- Holds a small status display at the tail of a driverless carrier, visible through a pocket in the removable rear cover.
- All positions from the middle of the pocket's back, seen from outside; x right, y up.
- Pocket: 96 × 56 mm inside and 17.5 deep from the cover's outer face, in a frame 100 × 60 outside that touches this plane.
- In its lower right corner the cover has a lug 14 mm square, centred at x 41, y −21. An M4 screw through it locks the cover to this part.
- Display: bezel 72 × 40 mm, 7 thick; body 54 × 32 mm behind it; two M3 threads in its back, 64 mm apart at mid-height.
- Floor of the chassis: y −78, with M4 threads at x −44 and 44, 13 mm behind the plane.
- The display has to stay connected when the cover is off.
- Yearly: 200.

The lug decides where the display goes. Centred in the pocket, the 72 mm bezel would reach x 36 and lie on the lug, which starts at 34. I move the display 6 mm to the left: it ends at x 30, 4 mm from the lug, and keeps 6 mm to the pocket's other side.

The opening is 54.6 × 32.6 mm, 0.3 mm larger than the body all round. Two 3.4 mm holes beside it take screws from behind, so the front shows none. The bezel sits 10.5 mm deep in the pocket, safe from knocks.

The part is an angle of 3 mm DC01, laser cut and bent once. A 20 mm foot screws to the floor, so display and lead stay with the chassis. The face is 100 mm wide, as wide as the pocket's frame, and 112 high. A 5.4 mm hole takes the clinch nut for the cover's screw.

CAD program (CadQuery, mm):

```python
"""Display panel."""

import cadquery as cq

SIDES = (-1, 1)  # left, right
CLEAR = {3: 3.4, 4: 4.5, 5: 5.5, 6: 6.6, 8: 9}
CLINCH = {3: (4.2, 6.3, 1.5), 4: (5.4, 7.9, 2), 5: (6.4, 8.7, 2), 6: (8.7, 11, 4)}  # self-clinching nuts: hole, body, height
FLOOR_TOP = 50
POCKET_Z = 128
TAIL_COLLAR = (100, 60, 16)
COLLAR_WALL = 2
POCKET_LUG = 14
TAIL_PANEL_W = 100
PANEL_OVER = 34
PANEL_T = 3
PANEL_FLANGE = 20
PANEL_SCREW_IN = 13
PANEL_SCREW_EDGE = 6
DISPLAY_AT, DISPLAY_BODY, DISPLAY_SCREWS = (-6, 0), (54, 32), 32

TAIL_POCKET = [size - 2 * COLLAR_WALL for size in TAIL_COLLAR[:2]]
PANEL_FOOT = FLOOR_TOP - POCKET_Z


def lug_spot(pocket, side):
    """In a pocket's lower corner, toward the vehicle's middle."""
    return side * (pocket[0] - POCKET_LUG) / 2, (POCKET_LUG - pocket[1]) / 2


def flange_holes(width):
    return [(end * (width / 2 - PANEL_SCREW_EDGE), -PANEL_SCREW_IN) for end in SIDES]


width = TAIL_PANEL_W
lug_at = lug_spot(TAIL_POCKET, 1)
bend = 2 * PANEL_T  # outer radius

panel = (
    cq.Workplane("YZ")
    .moveTo(PANEL_OVER, 0)
    .lineTo(PANEL_FOOT + bend, 0)
    .tangentArcPoint((PANEL_FOOT, -bend), relative=False)
    .lineTo(PANEL_FOOT, -PANEL_FLANGE)
    .lineTo(PANEL_FOOT + PANEL_T, -PANEL_FLANGE)
    .lineTo(PANEL_FOOT + PANEL_T, -bend)
    .tangentArcPoint((PANEL_FOOT + bend, -PANEL_T), relative=False)
    .lineTo(PANEL_OVER, -PANEL_T)
    .close()
    .extrude(width / 2, both=True)
)

# lug nut
panel = (
    panel.copyWorkplane(cq.Workplane("XY"))
    .pushPoints([lug_at])
    .hole(CLINCH[4][0], PANEL_T)
)

# display window and its screws
window = (
    cq.Sketch()
    .rect(DISPLAY_BODY[0] + 0.6, DISPLAY_BODY[1] + 0.6)
    .vertices()
    .fillet(1)
)
display = cq.Workplane("XY", origin=(*DISPLAY_AT, 0))
panel = panel.cut(display.placeSketch(window).extrude(-PANEL_T))
panel = (
    panel.copyWorkplane(display)
    .pushPoints([(side * DISPLAY_SCREWS, 0) for side in SIDES])
    .hole(CLEAR[3], PANEL_T)
)

# flange screws
panel = (
    panel.copyWorkplane(cq.Workplane("XZ", origin=(0, PANEL_FOOT, 0)))
    .pushPoints(flange_holes(width))
    .hole(CLEAR[4], PANEL_T)
)

result = panel
```
